- Two plastic half shells, front and rear, form a robot's torso and meet edge to edge down each side. This part ties them together from within and keeps their edges level.
- Both shells are 3 mm ABS.
- Half width of the torso at the joint, outside: 108 mm at height 985, 124 at 1,025, 145 at 1,075 and 154 at 1,130, where a flat for the arm cuts the curve short of 158.
- Stretch to be backed: within heights 985 to 1,105. A belt's step lies below it, and the arm's joint above.
- The joint is filled and painted afterwards, so it must not open or step.
- Load: a 150 N push on one shell.
- One on each side of the torso, 600 a year.

A joint that will be painted over needs a backing that grips both shells evenly. The strip is 20 mm thick across the joint, so 10 mm laps each half, and 10 mm deep into the torso. Over roughly 100 mm of length the push gives 150 / (10 × 100) = 0.15 MPa in the adhesive, which is very little.

ABS matches the shells, so one adhesive suits all three and they expand alike. I rout the strip from 20 mm plate as a flat curved piece. Its outer edge follows the shells' inside as measured 10 mm from the joint, where they are narrowest, with 0.1 mm left for glue. That edge is straight across the joint while the shells curve, so the gap widens toward the joint, to about 0.8 mm at the lower end and 0.4 mm at the upper. A thin cement would not bridge this; I use a gap-filling two-part methacrylate adhesive, and enough of it to fill the wedge.

The profile is the same from both faces, so one part fits left and right. Its ends are round. The surface stays bare for bonding.

The part in build123d (millimetres):

```python
"""Side strip. x runs outward from the torso's middle, y is the height, and z = 0 is the joint. Of the tables of rows only TORSO shapes it."""

import functools
import math
from bisect import bisect
from itertools import accumulate
from build123d import *

BOND, SEAM = 0.1, 0.18                             # glue lines: of fitted pieces, and between sawn rims
SEAM_X = 18                    # front and rear halves part on this plane
WALL = 3
STRIP_WIDE = 10
BODY_STRIP_T = 20
SIDE_STRIP_Z = (996, 1092)
FINGERTIP = 0.85               # for arms only
DRAFT, RISER = 1.5, 5          # the forming tools reach RISER under the parting
SKIRT = ((0, 299, -253, 262, 3.0, 2.6), (200, 276, -234, 243, 3.0, 2.6), (400, 238, -198, 217, 3.0, 2.5), (525, 211, -163, 198, 2.9, 2.5),
         (650, 182, -121, 175, 2.7, 2.4), (800, 142, -80, 136, 2.5, 2.3), (870, 118, -62, 114, 2.3, 2.3), (918, 104, -51, 104, 2.3, 2.3),
         (980, 104, -51, 104, 2.3, 2.3))
BELT = ((905, 111, -58, 111, 2.3, 2.3), (940, 111, -58, 111, 2.3, 2.3), (962, 111, -58, 111, 2.3, 2.3), (973, 108, -55, 108, 2.3, 2.3),
        (986, 98, -45, 98, 2.3, 2.3))
TORSO = ((948, 102, -47, 103, 2.3, 2.3), (985, 108, -65, 107, 2.4, 2.4), (1025, 124, -96, 111, 2.6, 2.8), (1075, 145, -126, 113, 2.8, 3.2),
         (1130, 158, -142, 115, 2.8, 3.8), (1190, 160, -129, 117, 2.7, 4.0), (1240, 160, -92, 112, 2.7, 3.8), (1268, 158, -64, 99, 2.7, 3.4),
         (1282, 146, -51, 88, 2.6, 2.8), (1288, 112, -46, 82, 2.3, 2.3), (1296, 78, -41, 77, 2.1, 2.1), (1308, 60, -38, 74, 2.1, 2.1),
         (1320, 56, -37, 73, 2.15, 2.15), (1370, 56, -37, 73, 2.15, 2.15))
HEAD = ((1310, 56, -37, 73, 2.15, 2.15), (1350, 56, -37, 73, 2.15, 2.15), (1363, 60, -45, 75, 2.15, 2.15), (1380, 81, -70, 86, 2.3, 2.1),
        (1410, 107, -99, 114, 2.5, 2), (1460, 129, -129, 145, 2.65, 2), (1520, 137, -138, 160, 2.65, 2), (1580, 128, -125, 154, 2.6, 2),
        (1625, 102, -91, 124, 2.3, 2), (1654, 63, -49, 84, 2, 2), (1666, 32, -14, 50, 2, 2), (1669, 12, 9, 27, 2, 2))
ARM = ((11, 1274, 35, 1274, 8, 2, 48, 4), (-7, 1267, 53, 1267, 21, 2, 51, 4), (-26, 1246, 72, 1246, 36, 2.1, 54, 4), (-37, 1200, 83, 1200, 45, 2.2, 55, 4),
       (-31, 1135, 79, 1135, 45, 2.2, 48, 3.5), (-22, 1070, 75, 1070, 44, 2.2, 38, 2.6), (-17, 1010, 71, 1005, 43, 2.2, 37, 2.2),
       (-18, 977, 67, 945, 42, 2.2, 37, 2.2), (-25, 962, 52, 892, 41, 2.2, 37, 2.2), (-40, 953, 0, 875, 40, 2.2, 36, 2.2),
       (-75, 947, -70, 876, 37, 2.2, 35, 2.2), (-130, 942, -130, 882, 33, 2.2, 33, 2.2), (-180, 941, -180, 888, 31, 2.3, 31, 2.3),
       (-235, 942, -235, 891, 36, 2.5, 36, 2.5), (-280, 942, -280, 894, 36, 2.5, 36, 2.5), (-308, 937, -308, 903, 27, 2.3, 27, 2.3),
       (-323, 929, -323, 913, 10, 2, 10, 2))
SECTIONS = {SKIRT: 40, BELT: 9, TORSO: 64, HEAD: 64, ARM: 56}


def fair(rows, count):
    """So many rows at even steps on a smooth curve through the given ones."""
    steps = [math.dist(a[:5], b[:5]) for a, b in zip(rows, rows[1:])]
    rates = [[(v - u) / h for u, v in zip(a, b)] for a, b, h in zip(rows, rows[1:], steps)]
    slopes = [rates[0], *([(p * k + q * h) / (h + k) if p and q else 0 for p, q in zip(a, b)] for a, b, h, k in zip(rates, rates[1:], steps, steps[1:])), rates[-1]]
    run, out = [0, *accumulate(steps)], []
    for i in range(count):
        s = run[-1] * i / (count - 1)
        k = min(bisect(run, s), len(steps)) - 1
        t, h = (s - run[k]) / steps[k], steps[k]
        out.append([(1 + 2 * t) * (1 - t) ** 2 * a + t * (1 - t) ** 2 * h * p + t * t * (3 - 2 * t) * b + t * t * (t - 1) * h * q
                    for a, b, p, q in zip(rows[k], rows[k + 1], slopes[k], slopes[k + 1])])
    return out


def arch(ax, ay, bx, by, high, full, count=16, fine=240):
    """Evenly spaced points of a drafted arch from a to b, high over the parting plane."""
    half, high = math.hypot(ax - bx, ay - by) / 2, high + RISER
    lean = min(math.tan(math.radians(DRAFT)) * high / half, 0.3)
    curve = []
    for k in range(fine + 1):
        across, rise = math.cos(k * math.pi / fine), math.sin(k * math.pi / fine) ** (2 / full) if 0 < k < fine else 0
        curve.append((math.copysign(abs(across) ** (2 / full), across) * (1 - lean * rise), high * rise))
    run = [0, *accumulate(math.hypot((b[0] - a[0]) * half, b[1] - a[1]) for a, b in zip(curve, curve[1:]))]
    points = []
    for k in range(count + 1):
        i = min(bisect(run, s := run[-1] * k / count), fine) - 1
        u, z = (a + (b - a) * (s - run[i]) / (run[i + 1] - run[i]) for a, b in zip(curve[i], curve[i + 1]))
        points.append(Vector((ax + bx + u * (ax - bx)) / 2, (ay + by + u * (ay - by)) / 2, z - RISER))
    return points


def arches(rows, half):
    """The arches of one half of a body: "front" or "rear", or an arm's "outer" or "inner" with the sign of its y."""
    if rows is ARM:
        which, sign = half
        rows = [(r[0], sign * r[1], r[2], sign * r[3], *(r[4:6] if which == "outer" else r[6:8])) for r in fair(rows, SECTIONS[rows])]
    else:
        rows = [(z, w, z, -w, *((SEAM_X - front, n) if half == "front" else (rear - SEAM_X, m))) for z, w, front, rear, n, m in fair(rows, SECTIONS[rows])]
    return [arch(*row) for row in rows]


@functools.cache
def hull(rows, half, inset=0):
    """Half a body, lofted over its parting plane z = 0. With inset: the room inside a wall so thick, which is also the forming tool."""
    net, wires = arches(rows, half), []
    for i, line in enumerate(net):
        before, after, last = net[max(i - 1, 0)], net[min(i + 1, len(net) - 1)], len(line) - 1
        normals = [(after[j] - before[j]).cross(line[min(j + 1, last)] - line[max(j - 1, 0)]) for j in range(last + 1)]
        normals = [Vector(n.X, n.Y, n.Z * (0 < j < last)).normalized() for j, n in enumerate(normals)]
        outward = math.copysign(1, normals[0].dot(line[0] - line[-1]) + normals[last // 2].Z)
        line = [p - n * (outward * inset) for p, n in zip(line, normals)]
        if i in (0, len(net) - 1):          # flat ends
            corner, square = net[i][0], (net[i][-1] - net[i][0]).cross(Vector(0, 0, 1)).normalized()
            inward = square * math.copysign(1, square.dot(before[0] + after[0] - corner * 2))
            wall = inset * (FINGERTIP if rows is ARM and i else 1)
            line = [p + inward * (wall - (p - corner).dot(inward)) for p in line]
        wires.append(Wire([Edge.make_spline(line, parameters=list(range(last + 1))), Edge.make_line(line[-1], line[0])]))
    return Solid.make_loft(wires).split(Plane.XY.offset(1 - RISER if inset else SEAM / 2))


HALF = {"front": Plane((SEAM_X, 0, 0), x_dir=(0, 0, 1), z_dir=(-1, 0, 0)), "rear": Plane((SEAM_X, 0, 0), x_dir=(0, 0, 1), z_dir=(1, 0, 0))}


def seam_points(rooms, rays, thick):
    """Where rays (start, way) in the parting plane meet the edge of a strip so thick. rooms: the plane and the inside of each half."""
    def reach(plane, room, start, way):
        origin = plane.to_local_coords(start + plane.z_dir * (thick / 2))
        ray = Axis(origin, plane.to_local_coords(plane.origin + way))
        return min(far for point, _ in room.find_intersection_points(ray) if (far := (point - origin).dot(ray.direction)) > 0)

    rays = [(Vector(start), Vector(way).normalized()) for start, way in rays]
    return [start + way * (min(reach(*room, start, way) for room in rooms) - BOND) for start, way in rays]


def arcs(points):
    for k in range(0, len(points) - 1, 2):
        ThreePointArc(*points[k:k + 3])


def stations(start, end, count):
    return [start + (end - start) * k / count for k in range(count + 1)]


room = lambda half: hull(TORSO, half, WALL)
rays = [((SEAM_X, 0, z), (0, 1, 0)) for z in stations(*SIDE_STRIP_Z, 8)]
thick = BODY_STRIP_T

outer = [Vector(p.Y, p.Z) for p in seam_points([(HALF[half], room(half)) for half in HALF], rays, thick)]
ways = [(b - a).normalized() for a, b in zip(outer[:1] + outer, outer[1:] + outer[-1:])]
inner = [p + Vector(-way.Y, way.X) * STRIP_WIDE for p, way in zip(outer, ways)]
foot, top = ((outer[k] + inner[k] + ways[k] * (sign * STRIP_WIDE)) / 2 for k, sign in ((0, -1), (-1, 1)))
with BuildPart() as strip:
    with BuildSketch():
        with BuildLine():
            arcs([*outer, top, *inner[::-1], foot, outer[0]])
        make_face()
    extrude(amount=thick / 2, both=True)

result = strip.part
```
